A servo motor slews a welding robot through this gear, which turns at up to 2,800 rpm in grease and passes 14.5 N m at peak. Distances run from the motor's mounting face: the shaft is 19 mm thick and 35 mm long, with a shoulder at 6 mm, a 6 mm wide key and an M6 thread in its end; the mating gear, module 2 with 66 teeth and a 20° pressure angle, lies between 26 and 46 mm, with its axis 88 mm away. The gear must go in with the motor through a 54 mm hole, and 300 are needed a year.

An 88 mm centre distance against 66 teeth of module 2 leaves 22 teeth. The tooth force is 14.5 / 0.022 = 660 N. The teeth are 20 mm long and mesh over 19 mm.

At this speed wear matters more than bending, so I use 16MnCr5: turned, hobbed, slotted for the key, case-hardened and ground. That gives hard flanks on a tough core.

The tips measure 48 mm and pass the 54 mm hole with 3 mm all round. The keyway's corners reach 12.7 mm from the axis and the tooth roots lie at 19.5 mm, which leaves 6.8 mm of metal between them. A keyway that stopped at 33 mm against solid metal couldn't be slotted, because the closed bore would give the tool no run-out. So the keyway opens into a turned groove 26 mm across, from 33 to 37 mm. That gives the tool 4 mm to run out, and still leaves 6.5 mm under the tooth roots.

A 34 mm hub rests on the shaft's shoulder. The far end is closed by an 8 mm web with a hole for an M6 screw. The bore ends 2 mm beyond the shaft, so the screw pulls the hub home before the web can touch.

The part in CadQuery (millimetres):

```python
"""J1 pinion."""

import math
import cadquery as cq

LEAD_IN = 0.5


def polar(r, angle):
    return r * math.cos(math.radians(angle)), r * math.sin(math.radians(angle))


def spaced(count, first=0):
    return [first + 360 * k / count for k in range(count)]


BACKLASH = 0.06
module, teeth = 2, 22
tip_r = module * (teeth / 2 + 1)


def flank():
    """(radius, half the tooth's angle) from root to tip of a 20 degree involute."""
    alpha, involute = math.radians(20), lambda a: math.tan(a) - a
    base, root = module * teeth / 2 * math.cos(alpha), module * (teeth / 2 - 1.25)
    half = (math.pi / 2 - BACKLASH / module) / teeth + involute(alpha)
    radii = [root + (tip_r - root) * k / 4 for k in range(5)]
    return [(r, math.degrees(half - involute(math.acos(min(base / r, 1))))) for r in radii]


def tooth_gaps(start, end):
    side = flank()
    gaps = cq.Workplane("XY", origin=(0, 0, start)).circle(tip_r + 1)
    for k, a in enumerate(spaced(teeth)):
        up, down = [polar(r, a - t) for r, t in side], [polar(r, a + t) for r, t in side[::-1]]
        gaps = gaps.lineTo(*up[0]) if k else gaps.moveTo(*up[0])
        gaps = (
            gaps.spline(up[1:], includeCurrent=True)
            .threePointArc(polar(tip_r, a), down[0])
            .spline(down[1:], includeCurrent=True)
        )
    return gaps.close().extrude(end - start)


SHAFT_COLLAR = 6
KEYWAY_Z, PINION_BORE_END = (SHAFT_COLLAR, 33), 37
shaft, hub = 19, 34
span = (25, 45)
screw_clearance = 6.6  # M6
key_width, key_depth = 6, 2.8  # DIN 6885: width, depth in the hub
tip_chamfer = 0.3

KEYWAY_RELIEF = 26  # a turned groove at the end of the bore, in which the slotting tool runs out
profile = [
    (shaft / 2, SHAFT_COLLAR + LEAD_IN),
    (shaft / 2 + LEAD_IN, SHAFT_COLLAR),
    (hub / 2 - LEAD_IN, SHAFT_COLLAR),
    (hub / 2, SHAFT_COLLAR + LEAD_IN),
    (hub / 2, span[0]),
    (tip_r, span[0]),
    (tip_r, span[1] - tip_chamfer),
    (tip_r - tip_chamfer, span[1]),
    (screw_clearance / 2, span[1]),
    (screw_clearance / 2, PINION_BORE_END),
    (KEYWAY_RELIEF / 2, PINION_BORE_END),
    (KEYWAY_RELIEF / 2, KEYWAY_Z[1]),
    (shaft / 2 + LEAD_IN, KEYWAY_Z[1]),
    (shaft / 2, KEYWAY_Z[1] - LEAD_IN),
]

keyway = (
    cq.Workplane("XY", origin=(0, 0, KEYWAY_Z[0]))
    .box(shaft / 2 + key_depth, key_width, KEYWAY_Z[1] - KEYWAY_Z[0], centered=(False, True, False))
)

result = (
    cq.Workplane("XZ")
    .polyline(profile)
    .close()
    .revolve(360, (0, 0, 0), (0, 1, 0))
    .cut(tooth_gaps(span[0] - 0.01, span[1] + 0.01))
    .cut(keyway)
)
```
